We need the driven pulley for a robot's forearm roll axis. It sits on the end of a rotating tube, 60.01 mm outside and 46 mm inside, with six M3 threads on a 53 mm circle in its end face. Call that face zero, positive into the machine. A 60 × 78 × 10 bearing on the tube starts at +23; the pulley should back up its inner ring, 65.8 mm across, and touch nothing else of it.

The belt is HTD 5M, 9 mm wide, centred at +1. It needs 48 teeth here, and the motor's pulley already has flanges. A fixed 43.8 mm tube with cables in it passes through the middle. Torque peaks near 6 N m at 2,330 rpm. The room is dry and closed. Yearly need: 800.

The belt runs almost level with the tube's end, so the pulley is a cup that slips over the tube. Its 60.05 mm bore centres it, and a 5 mm web at the end takes the six M3 screws. The web keeps a 46 mm hole, which leaves 1.1 mm all round the fixed tube.

Behind the teeth a 66 mm collar runs 16 mm back to the bearing and meets just the inner ring. The toothed part is 75.3 mm across and 12 mm wide, so the belt has 1.5 mm to wander each way; the motor pulley's flanges guide it. Below the grooves 5.4 mm of metal remains.

At 6 N m the belt pulls about 157 N, so 6061-T6 is strong enough and keeps the spinning mass low. It is turned, then drilled and grooved on the mill.

The model, in CadQuery:

```python
"""J4 pulley: z = 0 is the collar's end at the bearing, and z points out of the machine; the tube's end face, the brief's zero, lies at z = 23."""

import math
import cadquery as cq

LEAD_IN = 0.5
SLIP = 0.04
TIGHT = 0.01  # a ball bearing, ordered with clearance C3, is tight on its shaft only; its outer ring slides in an H7 bore
CLEAR = {3: 3.4, 4: 4.5, 5: 5.5, 6: 6.6, 8: 9, 10: 11, 12: 13.5, 16: 18}
BEARING_60 = (60, 78, 10)
CASE_FLOOR = 120
J4_BORE = 46
J4_PULLEY_BOLTS = (53, 6, 3)  # circle, count, thread
CHEEK_FLOOR = 68
BELT_PLANE = 89
BELT_PITCH = 5
BELT_LINE = 0.57
GROOVE_WIDE, GROOVE_DEEP, PULLEY_WIDE = 3.2, 2.2, 12
BELT_J4_DRIVEN = 48


def pitch_radius(teeth):
    return teeth * BELT_PITCH / (2 * math.pi)


J4_BELT = CASE_FLOOR - (BELT_PLANE - CHEEK_FLOOR)
TUBE_REAR = J4_BELT - 1


def pulley_diameter(teeth):
    return 2 * (pitch_radius(teeth) - BELT_LINE)


def groove(teeth, low, wide):
    """The grooves for an HTD 5M belt."""
    return (
        cq.Workplane("XY", origin=(0, 0, low))
        .polarArray(pulley_diameter(teeth) / 2, 0, 360, teeth)
        .slot2D(2 * GROOVE_DEEP, GROOVE_WIDE)
        .extrude(wide)
    )


teeth = BELT_J4_DRIVEN
collar = 66 / 2
rim = pulley_diameter(teeth) / 2
seat = (BEARING_60[0] + TIGHT + SLIP) / 2
bore = J4_BORE / 2
low = CASE_FLOOR + 1 - J4_BELT - PULLEY_WIDE / 2
height = low + PULLEY_WIDE
floor = CASE_FLOOR + 1 - TUBE_REAR

# the (radius, z) section, with its edges chamfered
section = [
    (collar - LEAD_IN, 0),
    (collar, LEAD_IN),
    (collar, low),
    (rim - LEAD_IN, low),
    (rim, low + LEAD_IN),
    (rim, height - LEAD_IN),
    (rim - LEAD_IN, height),
    (bore + LEAD_IN, height),
    (bore, height - LEAD_IN),
    (bore, floor + LEAD_IN),
    (bore + LEAD_IN, floor),
    (seat, floor),
    (seat, LEAD_IN),
    (seat + LEAD_IN, 0),
]
blank = cq.Workplane("XZ").polyline(section).close().revolve(360, (0, 0, 0), (0, 1, 0))

circle, count, thread = J4_PULLEY_BOLTS
holes = (
    cq.Workplane("XY", origin=(0, 0, floor - 0.5))
    .polarArray(circle / 2, 0, 360, count)
    .circle(CLEAR[thread] / 2)
    .extrude(height - floor + 1.5)
)

result = blank.cut(holes).cut(groove(teeth, low, PULLEY_WIDE))
```
